This is the frame of a submersible's hatch: it carries the window dome and seals on the hull. Two a year.

Datum: hatch axis and sealing face, z up; mm.
- Hull seat: flat, radius 290 to 350.
- The pilot's head rises through it into the dome: at least 550 clear.
- Dome: stands on a gasket, radius 278 to 338.5, on top. Outside it a clamp ring, to radius 352, pulls down with 12 M6 screws at radius 345.5.
- Two latch shafts, 18 across, run radially at z 18, 50° to each side of the bow. A 26 mm washer under each head seats at radius 347. Inside, each latch turns 45° against a fixed pin and clicks into two ball notches, all 24 from the shaft.
- An aluminium hinge leaf is joined to the rim at the stern. So is an aluminium lug, to starboard of the leaf, by which a bolt holds the hatch open.
- Sea pressure 6.03 MPa outside, cabin air inside.
- The seal must stay in place with the hatch open.

The ring is squeezed from outside and pressed down by the dome, so I want a solid section: radius 278 to 352 and 48 mm high, in 6061-T6, which welds to the hinge leaf and the lug. The blank is cut from plate. Seal face, the dome's face on top, groove and holes are milled after welding, as heat would warp them. Anodising follows.

Squeezed from outside, the section carries 6.03 × 352 / 74 = 29 MPa. Where a latch bore takes 18 of the 48 mm, it is about 46. On the seat, the sea's force inside the seal presses with about 17 MPa.

The seal is a 6 mm cord in a groove 5 mm deep. The groove is a dovetail, 5.5 mm wide at its mouth and 8 at the bottom, so the cord can't drop out. An 8.5 mm recess lets the cutter in. Between groove and latch bore 4 mm remain.

At each shaft a flat 5 mm deep in the rim seats the washer, and the bore has a chamfer to lead the seals in. Small holes in the ring's inner wall take stop pin and detent ball.

CAD program (FreeCAD, mm):

```python
"""Hatch ring. The dovetail keeps the seal in while the hatch is open; its cutter goes in at the round recess. Each dog has a bore, a stop pin and two detent holes."""

import math
import FreeCAD as App
import Part
from FreeCAD import Vector


def sin(degrees):
    return math.sin(math.radians(degrees))


def cos(degrees):
    return math.cos(math.radians(degrees))


def polar(radius, degrees, centre=(0, 0)):
    return (centre[0] + radius * cos(degrees), centre[1] + radius * sin(degrees))


def circle_of(count, radius, first=0):
    return [polar(radius, first + 360 * k / count) for k in range(count)]


def pos(x, y, z):
    return App.Placement(Vector(x, y, z), App.Rotation())


def on(z, points):
    """Mouths of holes, or seats of screws, on a face that looks up."""
    return [pos(x, y, z) for x, y in points]


def under(z, points):
    """The same on a face that looks down."""
    return [App.Placement(Vector(x, y, z), App.Rotation(X, 180)) for x, y in points]


def within(frame, places):
    return [frame * place for place in places]


X, Y, Z = Vector(1, 0, 0), Vector(0, 1, 0), Vector(0, 0, 1)
PITCH = {3: 0.5, 4: 0.7, 5: 0.8, 6: 1.0, 8: 1.25, 10: 1.5, 16: 1.5, 20: 1.5}  # M16 and M20 are fine, for connectors and valves
SEAT_Z = 395
HATCH_R = 352
HATCH_IN = 278
HATCH_T = 48
SEAL_R = 318
SEAL_GROOVE = (5.5, 8, 5)
SEAL_DROP = 8.5
RETAINER_SCREW_R = 345.5
RETAINER_SCREWS = circle_of(12, RETAINER_SCREW_R, 15)
DOG_Z = 413
DOG_D = 18
DOG_R = 256
DOG_THROW = 45
DOG_SEAT_R = 347
DOG_RECESS = (38, 32, 5.5)  # wide, high, corner
DETENT_R = 24
DETENT_HOLE = 5
DETENT_TURN = 90 - DOG_THROW / 2
DOG_STOP_TURN = 200
DOG_STOP_L = 32


def dog_frames(level):
    """Each dog's z runs outward along its shaft from the hatch's axis, and its y up; level: the height on that axis that they are measured from."""
    shaft = App.Placement(Vector(0, 0, DOG_Z - level), App.Rotation(Y, Z, X, "ZXY"))
    return [App.Placement(Vector(), App.Rotation(Z, turn)) * shaft for turn in (-40, -140)]


def section(*points):
    """Half a turned piece, through (radius, z)."""
    corners = [Vector(r, 0, z) for r, z in points]
    return Part.Face(Part.makePolygon(corners + corners[:1]))


def rod(diameter, place, length):
    """A round bar that runs down from a place."""
    return Part.makeCylinder(diameter / 2, length, Vector(0, 0, -length)).transformed(place.toMatrix())


def holes(diameter, mouths, depth):
    return [rod(diameter, mouth * pos(0, 0, 1), depth + 1) for mouth in mouths]


def tapped(size, mouths, depth):
    """Blind threads, drilled three pitches deeper."""
    return (holes(size, mouths, depth)
            + holes(round(size - PITCH[size] + 0.01, 1), mouths, depth + 3 * PITCH[size]))


DETENTS = [polar(DETENT_R, DETENT_TURN + turn) for turn in (0, DOG_THROW)]  # shut, open


def dog_recess(dog):
    """In the rim of the hatch ring: its floor is the seat of a dog's washer."""
    width, height, corner = DOG_RECESS
    box = Part.makeBox(width, height, 20, Vector(-width / 2, SEAT_Z - DOG_Z, DOG_SEAT_R))
    # the two upright edges of the floor
    edges = [e for e in box.Edges
             if abs(e.CenterOfMass.z - DOG_SEAT_R) < 0.001 and abs(e.CenterOfMass.x) > 1]
    return box.makeFillet(corner, edges).transformed(dog.toMatrix())


mouth, bottom, depth = SEAL_GROOVE
ring = section((HATCH_IN, 0), (SEAL_R - mouth / 2, 0), (SEAL_R - bottom / 2, depth), (SEAL_R + bottom / 2, depth), (SEAL_R + mouth / 2, 0),
               (HATCH_R, 0), (HATCH_R, HATCH_T), (HATCH_IN, HATCH_T)).revolve(Vector(), Z, 360)
ring = ring.cut(holes(SEAL_DROP, under(0, [(SEAL_R, 0)]), depth))
ring = ring.cut(tapped(6, on(HATCH_T, RETAINER_SCREWS), 17))
for dog in dog_frames(SEAT_Z):
    ring = ring.cut(holes(DOG_D, [dog * pos(0, 0, HATCH_R)], HATCH_R - DOG_R))
    ring = ring.cut(dog_recess(dog))
    ring = ring.cut(Part.makeCone(DOG_D / 2, DOG_D / 2 + 1, 1, Vector(0, 0, DOG_SEAT_R - 1)).transformed(dog.toMatrix()))
    ring = ring.cut(holes(6, within(dog, under(DOG_R, [polar(DETENT_R, DOG_STOP_TURN)])), DOG_STOP_L))
    ring = ring.cut(holes(DETENT_HOLE, within(dog, under(DOG_R, DETENTS)), HATCH_IN - DOG_R + 3))

result = ring.removeSplitter()
Part.show(result)
```
